Once a knot, a hooked needle is drawn back 15.5 mm to pull yarn tails through a loop. A cam does it by way of this lever, up to 600 times a minute.

Positions at rest, from the lever's pivot:
- Pivot: a bush, 9 mm outside, on a fixed stud.
- Cam roller: 8 mm in diameter on a 4 mm plain stud, 4.0 mm in front and 29.7 below. The cam swings the lever 13 degrees.
- Needle collar: pushed to the rear by a 3 mm pin, 5.7 mm behind and 69.4 below. It resists with up to 11 N.
- Return spring: hooked on a 3 mm pin, 12 mm behind and level with the pivot. It pulls down with up to 14 N.
- Sideways, 6 mm are free between the cam's face and the machine's frame.
- The camshaft's axis is 31 mm in front and 29 below, and a hub of 19 mm diameter on it passes the lever.

We need 300 a year.

All four points lie in one plane, so the lever is a flat plate: 3 mm C45, laser cut, with the holes for bearing, roller and needle pin reamed. In the 6 mm gap it leaves 1 mm to the cam and 2 to the frame.

Round bosses joined by straight flanks give the outline: 6.5 mm radius at the pivot, 4.5 at the roller, 3.2 at the needle's pin and 3.5 at the spring's. Each leaves at least 1.7 mm of metal round its hole. The lever narrows toward the fast-moving lower end, which keeps inertia down.

The worst bending is at the roller: 11 N x 39.7 mm = 437 N mm. On a section 9 mm high with a 4 mm hole that is about 12 MPa, so width and thickness follow from holes and room, not from strength.

The roller's hole is 3.98 mm and the needle pin's 2.98, both press fits, since nuts would take up the little room beside the cam. The edge stays 22 mm from the camshaft's axis and clears the hub.

CAD program (build123d, mm):

```python
"""Hook lever."""

from functools import cache
from math import acos, atan2, cos, degrees, dist, radians, sin
from build123d import *

CAM_AT = (135, 116)
PRESS = 0.02
ROLLER_SEAT = 4 - PRESS  # for the plain 4 h6 seat of a cam follower's stud
DOWEL_HOLE = 2.98
BUSH_D = 9
LEVER_T = 3
UPPER_AT = (90, 112)
TOP_AT = (108, 145)
LEASE_X = 35
KNOTTER_Z = 75.6
REAR_AT = (166, 145)
HOOK_TIP = (171.7, KNOTTER_Z)
REAR_ANCHOR = (178, 115)
ROCKER_AT = (100, 145)
ADVANCE_AT = (50, 17)
PAWL_RELIEF = 1.5  # degrees by which the lever backs off after its feed, so that the pawls lie loose
CAMS = {
    "extractor": dict(x=-49, side=1, pivot=ROCKER_AT, arm=30, pitch=27, hand=-1, moves={51: 0, 130: -6.8, 173: -6.8, 262: 0}),
    "hook": dict(x=-31.5, side=-1, pivot=REAR_AT, arm=30, pitch=27, hand=1, moves={163: 0, 218: 13, 290: 13, 360: 0}),
    "push": dict(x=-8.5, side=1, pivot=REAR_AT, arm=30, pitch=31, hand=1, moves={56: 0, 120: -7.7, 165: -7.7, 191: -9, 239: 0, 245: 0, 275: -2, 320: -2, 355: 0}),
    "clamp": dict(x=6.5, side=-1, pivot=UPPER_AT, arm=35, pitch=30, hand=-1, moves={42: 0, 192: 0, 272: 2.8, 305: 2.8}),
    "scissor": dict(x=15.5, side=-1, pivot=UPPER_AT, arm=35, pitch=30, hand=-1, moves={220: 0, 290: 3.7, 360: 0}),
    "presser": dict(x=25, side=-1, pivot=UPPER_AT, arm=35, pitch=30, hand=-1, moves={0: 0, 40: 2.3, 227: 2.3, 292: 0}),
    "lease": dict(x=LEASE_X, side=-1, pivot=TOP_AT, arm=30, pitch=24, hand=-1, moves={10: 0, 77: -6.7, 190: -6.7, 240: 0}),
    "needle": dict(x=40.5, side=1, pivot=UPPER_AT, arm=35, pitch=30, hand=-1, moves={0: 0, 22: -0.75, 82: 4.7, 146: 4.7, 214: 0}),
    "feeder": dict(x=50, side=1, pivot=TOP_AT, arm=27, pitch=31, hand=1, moves={66: 0, 152: -25, 244: 0}),
    "advance": dict(x=71.5, side=-1, pivot=ADVANCE_AT, arm=128, pitch=20.5, hand=-1, moves={57: 0, 143: -7.2, 158: -7.2, 237: PAWL_RELIEF, 276: 0}),
}
X, Y, Z = (1, 0, 0), (0, 1, 0), (0, 0, 1)


def polar(r, angle, about=(0, 0)):
    return about[0] + r * cos(radians(angle)), about[1] + r * sin(radians(angle))


def heading(a, b):
    return degrees(atan2(b[1] - a[1], b[0] - a[0]))


def rel(point, origin):
    return (point[0] - origin[0], point[1] - origin[1], *point[2:])


def apex(a, from_a, b, from_b, hand):
    """The point at given distances from a and b."""
    d = dist(a, b)
    return polar(from_a, heading(a, b) + hand * degrees(acos((from_a**2 + d**2 - from_b**2) / (2 * from_a * d))), a)


def roller_at(name):
    cam = CAMS[name]
    return apex(cam["pivot"], cam["arm"], CAM_AT, cam["pitch"], cam["hand"])


def web(*chains):
    """A lever's outline: bosses (u, v, radius), each joined to the next of its chain by their tangents."""
    with BuildSketch() as sketch:
        for chain in chains:
            for a, b in zip(chain, chain[1:]):
                way, flank = heading(a, b), degrees(acos((a[2] - b[2]) / dist(a[:2], b[:2])))
                ends = [polar(a[2], way + flank, a), polar(a[2], way - flank, a), polar(b[2], way - flank, b), polar(b[2], way + flank, b)]
                with BuildLine():
                    ThreePointArc(ends[0], polar(-a[2], way, a), ends[1])
                    Line(ends[1], ends[2])
                    ThreePointArc(ends[2], polar(b[2], way, b), ends[3])
                    Line(ends[3], ends[0])
                make_face()
    return sketch.sketch


def blended(radius, *shapes):
    """Outlines joined into one, with its inside corners rounded."""
    with BuildSketch() as sketch:
        add(shapes)
        edges = sketch.face().outer_wire().order_edges()
        hand = 1 if sum((e @ a).cross(e @ b).Z for e in edges for a, b in ((0, 0.5), (0.5, 1))) > 0 else -1
        corners = [a @ 1 for a, b in zip(edges, edges[1:] + edges[:1]) if hand * (a % 1).cross(b % 0).Z < -0.2]
        fillet([sketch.vertices().sort_by_distance(corner)[0] for corner in corners], radius)
    return sketch.sketch


def pad(profile, axis, start, end, mode=Mode.ADD):
    """Extrudes a sketch along an axis; its figures are (y, z) along X, (x, z) along Y and (x, y) along Z."""
    plane = {X: Plane.YZ.offset(start), Y: Plane.XZ.offset(-start), Z: Plane.XY.offset(start)}[axis]
    extrude(plane * profile, amount=end - start, dir=axis, mode=mode)


def bosses(d, places, axis, start, end, mode=Mode.ADD):
    with BuildSketch() as sketch:
        with Locations(*[tuple(place[:2]) for place in places]):
            Circle(d / 2)
    pad(sketch.sketch, axis, start, end, mode)


def holes(d, places, axis=X, start=-300, end=300):
    bosses(d, places, axis, start, end, Mode.SUBTRACT)


def plate(profile, t=LEVER_T):
    pad(profile, X, -t / 2, t / 2)


O = [(0, 0)]


def hanging_lever(name, tail, *down):
    """A lever below its pin: roller, then the bosses in down; the spring's pin is at tail."""
    pivot = CAMS[name]["pivot"]
    roller = rel(roller_at(name), pivot)
    chain = [(0, 0, 6.5), (*roller, 4.5), *[rel(boss, pivot) for boss in down]]
    with BuildPart() as lever:
        plate(blended(1.5, web([(*tail, 3.5), *chain] if tail else chain)))
        if tail:
            holes(3, [tail])
        holes(BUSH_D, O)
        holes(ROLLER_SEAT, [roller])
    return lever.part


def rear_lever(name, tip):
    with BuildPart() as lever:
        add(hanging_lever(name, (REAR_ANCHOR[0] - REAR_AT[0], 0), (*tip, 3.2)))
        holes(DOWEL_HOLE, [rel(tip, REAR_AT)])
    return lever.part


@cache
def make_hook_lever():
    return rear_lever("hook", HOOK_TIP)


result = make_hook_lever()
```
